A hand crank turns this shaft, which drives the gear of a window operator and must not let wind on the sash turn it back. Places along its axis are from the mesh. The gear has 26 left-hand teeth of normal module 1.25, with a 25° pressure angle and 28.3° slant; its axis passes 23.8 mm away at 55° to the shaft, and its pitch radius is 18.45 mm. A bush with a 5 mm bore reaches from −10 to −6 mm and takes thrust on its upper face; a thrust washer with a 9.9 mm hole lies at 11 mm; a sleeve with a 9.6 mm bore runs from 12.25 to 18.75 mm. The crank grips a 9.5 mm spline of 14 teeth, module 0.6, from 27.5 to 33.5 mm, and its set screw points at 24.8 mm. The shaft enters through a 13 mm bore. Torque reaches 3.2 N·m; 50,000 a year, greased, in damp air.

The 23.8 mm between axes, less the gear's 18.45 mm, leaves a pitch radius of 5.35 mm. A single right-hand start then has a lead angle of 6.7°, so the thread alone locks above a friction coefficient of about 0.107. Its crests, at 12.6 mm, pass the 13 mm bore.

Everything is one piece, turned from 16MnCr5 bar. Case-hardening suits the sliding thread; the journal and tip are then ground to 9.54 and 4.94 mm, for 0.06 mm of play. Zinc plating resists damp.

The shoulder at −6 mm takes thrust one way, and a 12.6 mm collar ending at 11 mm takes it the other way. Necks of 7.5 mm give the threading tool room to run out, and a relief above the collar does the same for the grinding wheel.

The set screw enters a groove 6.8 mm across, so it stops the crank pulling off without marking the spline. That is the weakest section in torsion: 3,200 / 61.7 = 52 MPa.

CAD program (CadQuery, mm):

```python
"""Worm shaft. z = 0 at the mesh, where a crest of the thread faces +x."""

import cadquery as cq
from math import acos, asin, cos, degrees, hypot, pi, radians, sin, tan

MODULE = 1.25
PRESSURE = 25
BACKLASH = 0.12  # comes off the worm's thread
WORM_PITCH_D, WORM_D, WORM_ROOT_D = 10.7, 12.6, 7.7
LEAD_ANGLE = degrees(asin(MODULE / WORM_PITCH_D))
LEAD = pi * MODULE / cos(radians(LEAD_ANGLE))
GROOVE_FLOOR = round(LEAD / 2 + BACKLASH - (WORM_PITCH_D - WORM_ROOT_D) * tan(radians(PRESSURE)), 2)
TIP_AT, SHOULDER_AT, THREAD_FROM, THREAD_TO, COLLAR_FROM, COLLAR_TO = -10, -6, -5.5, 5, 9.5, 11
GROOVE_FROM, SPLINE_FROM, SPLINE_TO = 21, 27.5, 33.5
WORM_NECK_D, GROOVE_D, GROOVE_R, CHAMFER = 7.5, 6.8, 0.5, 0.4
SPLINE_D = 9.5  # 3/8 in splined crank spindle
SPLINES, SPLINE_MODULE, SPLINE_PRESSURE, SPLINE_FLANK_DEPTH = 14, 0.6, 25, 0.5
SPLINE_ROOT_D = SPLINE_MODULE * (SPLINES - 2.5)
RELIEF_D, RELIEF_W = 8.4, 1.5  # grinding relief at the collar
JOURNAL_D, TIP_D, RUN_PLAY = 9.6, 5, 0.06


def gap_flanks(module, teeth, pressure, depth):
    """Three points on each involute flank of a tooth gap about +x, square to the axis, from depth (in modules) outward."""
    pitch_r, angle = module * teeth / 2, radians(pressure)
    points = []
    for height in (-depth, 0, 1.4):
        r = pitch_r + height * module
        roll = acos(min(pitch_r * cos(angle) / r, 1))
        half = pi / teeth / 2 + (tan(roll) - roll) - (tan(angle) - angle)
        points.append((r * cos(half), r * sin(half)))
    return points, [(x, -y) for x, y in points]


def spline_gap(root_d, length):
    """One of the spline's gaps, which runs on from the foot of its flanks to root_d."""
    left, right = gap_flanks(SPLINE_MODULE, SPLINES, SPLINE_PRESSURE, SPLINE_FLANK_DEPTH)
    scale = root_d / 2 / hypot(*left[0])
    root_left, root_right = ((x * scale, y * scale) for x, y in (left[0], right[0]))
    return (
        cq.Workplane("XY", origin=(0, 0, SPLINE_TO))
        .moveTo(*left[0])
        .threePointArc(left[1], left[2])
        .lineTo(*right[2])
        .threePointArc(right[1], right[0])
        .lineTo(*root_right)
        .lineTo(*root_left)
        .close()
        .extrude(-length)
    )


def worm_blank():
    """The worm shaft before its thread and spline are cut."""
    tip, crest, neck, relief, journal, groove, spline = (d / 2 for d in (TIP_D - RUN_PLAY, WORM_D, WORM_NECK_D, RELIEF_D, JOURNAL_D - RUN_PLAY, GROOVE_D, SPLINE_D))
    return (
        cq.Workplane("XZ")
        .polyline([
            (0, TIP_AT), (tip - CHAMFER, TIP_AT), (tip, TIP_AT + CHAMFER), (tip, SHOULDER_AT), (neck, SHOULDER_AT), (neck, THREAD_FROM),  # tip and shoulder
            (crest - CHAMFER, THREAD_FROM), (crest, THREAD_FROM + CHAMFER), (crest, THREAD_TO), (neck, THREAD_TO), (neck, COLLAR_FROM),  # thread and its relief
            (crest, COLLAR_FROM), (crest, COLLAR_TO), (relief, COLLAR_TO), (relief, COLLAR_TO + RELIEF_W),  # collar
            (journal, COLLAR_TO + RELIEF_W), (journal, GROOVE_FROM), (groove, GROOVE_FROM), (groove, SPLINE_FROM),  # journal, set screw's groove
            (spline, SPLINE_FROM), (spline, SPLINE_TO - CHAMFER), (spline - CHAMFER, SPLINE_TO), (0, SPLINE_TO),
        ])
        .close()
        .revolve(360, (0, 0, 0), (0, 1, 0))
        .edges("%CIRCLE")
        .filter(lambda e: groove - 0.01 < e.radius() < relief + 0.01 and e.Center().z > 0)
        .fillet(GROOVE_R)
    )


def thread_groove():
    """One turn of the thread's groove, from +x up, its faces ruled between the helices of its corners."""
    depth = (WORM_D - WORM_ROOT_D) / 2 + 0.2
    half, flare = GROOVE_FLOOR / 2, depth * tan(radians(PRESSURE))
    floor, top = WORM_ROOT_D / 2, WORM_ROOT_D / 2 + depth
    corners = [(floor, -half), (top, -half - flare), (top, half + flare), (floor, half)]
    helices = [cq.Wire.makeHelix(LEAD, LEAD, r, cq.Vector(0, 0, z)).Edges()[0] for r, z in corners]
    sides = [cq.Face.makeRuledSurface(a, b) for a, b in zip(helices, helices[1:] + helices[:1])]
    end = cq.Face.makeFromWires(cq.Wire.makePolygon([cq.Vector(r, 0, z) for r, z in corners], close=True))
    shell = cq.Shell.makeShell([*sides, end, end.translate(cq.Vector(0, 0, LEAD))])
    return cq.Workplane(obj=cq.Solid.makeSolid(shell))


groove = thread_groove().rotate((0, 0, 0), (0, 0, 1), 90)
worm = worm_blank()
for turn in range(-2, 2):
    worm = worm.cut(groove.translate((0, 0, (turn - 0.25) * LEAD)))

gap = spline_gap(SPLINE_ROOT_D, SPLINE_TO - SPLINE_FROM + GROOVE_R)
for i in range(SPLINES):
    worm = worm.cut(gap.rotate((0, 0, 0), (0, 0, 1), i * 360 / SPLINES))

result = worm
```
